A parts washer stands on four angle legs. Its lower shelf ties them together and holds the can into which the tank is emptied. Output is 20,000 washers a year, with one shelf each.

Datum: the floor, midway between the legs.

- The shelf fits between the legs' inner faces, 669.8 x 425.8 mm apart at a height of 282 mm. They lean outward by 2 degrees towards the floor.
- Each leg has two M6 screws at a height of 270 mm: one in its front or rear face at x ±297.5, one in its end face at y ±175.5. Nuts go on the shelf's side.
- The can is 250 mm high and weighs 20 kg when full. The drain plug's head above it is at 578 mm.
- Cleaner drips while the can is changed.
- Surroundings: oil, grit and splashes, 5 to 40 °C.

Eight screws in four directions call for a skirt all round. A drawn pan gives that in one piece, without corner welds, so the shelf is stamped from 0.76 mm DC01, then pierced and powder-coated.

It is 669.65 x 425.65 mm at the top, which leaves under 0.1 mm a side for the coat. The skirt flares by 2 degrees like the legs, so it lies flat on them and the screws don't bend it. It is 22 mm deep: the 7 mm holes sit 12 mm below the top, clear of the bend, with 6.5 mm of metal under them.

The middle is sunk by 3 mm. The step stiffens the flat sheet, and the hollow holds about 614 x 370 x 3 mm = 0.7 L of drips. Its floor is at 279 mm, so 299 mm are free below the drain plug for the 250 mm can.

Sag under a full can is still to be tested.

The part in CadQuery (millimetres):

```python
"""Lower shelf, upside down: the origin is over the sunk middle, level with the border's top face, and the skirt points up. SHELF_AT takes it to its place above the floor."""

from math import atan2, cos, pi, radians, sin, tan
import cadquery as cq

G22 = 0.76
G18 = 1.21
EMBOSS_SLOPE = 30  # slope of pressed ribs and panels
M6_HOLE = 7
PAINT = 0.07  # room for the powder coat
LEG_H = 600
LEG_X = 325
LEG_Y = 203
SPLAY = 2
LEAN = tan(radians(SPLAY))
LEG_T = G18 / cos(radians(SPLAY))
RIBS = (20, 58)
SHELF_Z, SHELF_BORDER, SHELF_SINK = 282, 28, 3
SHELF_BOLT = (sum(RIBS) / 2, LEG_H - SHELF_Z + 12)
SHELF_L, SHELF_W = (2 * (v + (LEG_H - SHELF_Z) * LEAN - LEG_T - PAINT) for v in (LEG_X, LEG_Y))
SHELF = dict(length=SHELF_L, width=SHELF_W, corner=12, depth=22, edge=4, t=G22, flare=SPLAY)
CORNERS = [
    cq.Location((x * LEG_X, y * LEG_Y, LEG_H), (0, 0, 1), 90 * k)
    for k, (x, y) in enumerate([(-1, -1), (1, -1), (1, 1), (-1, 1)])
]
SHELF_AT = cq.Location((0, 0, SHELF_Z), (1, 0, 0), 180)


def rounded(length, width, corner):
    """A rectangle with rounded corners."""
    return cq.Sketch().rect(length, width).vertices().fillet(corner).reset()


def drawn(length, width, corner, depth, edge, t, flare=0):
    """A drawn pan on z = 0 by its outside sizes."""
    h, inset = t / 2, edge + 1
    run = depth * tan(radians(flare))
    lean = atan2(run, depth - h)
    nx, nz = cos(lean), -sin(lean)  # square to the wall, outward
    bend = -h - (edge - h) * tan((pi / 2 - lean) / 2)  # centre of the bend, at height edge

    x, y = length / 2, width / 2
    path = (
        cq.Workplane("XY")
        .moveTo(x, corner - y)
        .lineTo(x, y - corner)
        .tangentArcPoint((-corner, corner))
        .lineTo(corner - x, y)
        .tangentArcPoint((-corner, -corner))
        .lineTo(-x, corner - y)
        .tangentArcPoint((corner, -corner))
        .lineTo(x - corner, -y)
        .tangentArcPoint((corner, corner))
        .close()
    )
    wall = (
        cq.Workplane("XZ", origin=(x, corner - y, 0))
        .moveTo(-inset, 0)
        .lineTo(bend, 0)
        .tangentArcPoint((bend + edge * nx, edge + edge * nz), relative=False)
        .lineTo(run - h + h * nx, depth + h * nz)
        .lineTo(run - h - h * nx, depth - h * nz)
        .lineTo(bend + (edge - t) * nx, edge + (edge - t) * nz)
        .tangentArcPoint((bend, t), relative=False)
        .lineTo(-inset, t)
        .close()
        .sweep(path, transition="transformed")
    )
    floor = (
        cq.Workplane("XY")
        .placeSketch(rounded(length - 2 * inset, width - 2 * inset, corner - inset))
        .extrude(t)
    )
    return wall.union(floor)


def pad(length, width, corner, height):
    """A flat top of these sizes on sloping walls."""
    out = height / tan(radians(EMBOSS_SLOPE))
    return (
        cq.Workplane("XY")
        .placeSketch(
            rounded(length + 2 * out, width + 2 * out, corner + out),
            rounded(length, width, corner).moved(cq.Location((0, 0, height))),
        )
        .loft(ruled=True)
    )


def pierce(body, places, d, depth=8):
    for place in places:
        body = body.cut(cq.Workplane(cq.Plane(place)).circle(d / 2).extrude(depth / 2, both=True))
    return body


def on_leg(along, drop):
    """A place on each of a leg's two outer faces: z points out, x up the leg."""
    u, v, up = along - drop * LEAN, -drop * LEAN, (LEAN, LEAN, 1)
    return [cq.Plane((u, v, -drop), up, (0, -1, LEAN)), cq.Plane((v, u, -drop), up, (-1, 0, LEAN))]


SHELF_PLACES = [cq.Location(face) for face in on_leg(*SHELF_BOLT)]
SHELF_HOLES = [SHELF_AT.inverse * corner * place for corner in CORNERS for place in SHELF_PLACES]

panel = pad(SHELF_L - 2 * SHELF_BORDER, SHELF_W - 2 * SHELF_BORDER, 15, SHELF_SINK)
shelf = drawn(**SHELF).union(panel.translate((0, 0, G22))).cut(panel)

result = pierce(shelf, SHELF_HOLES, M6_HOLE)
```
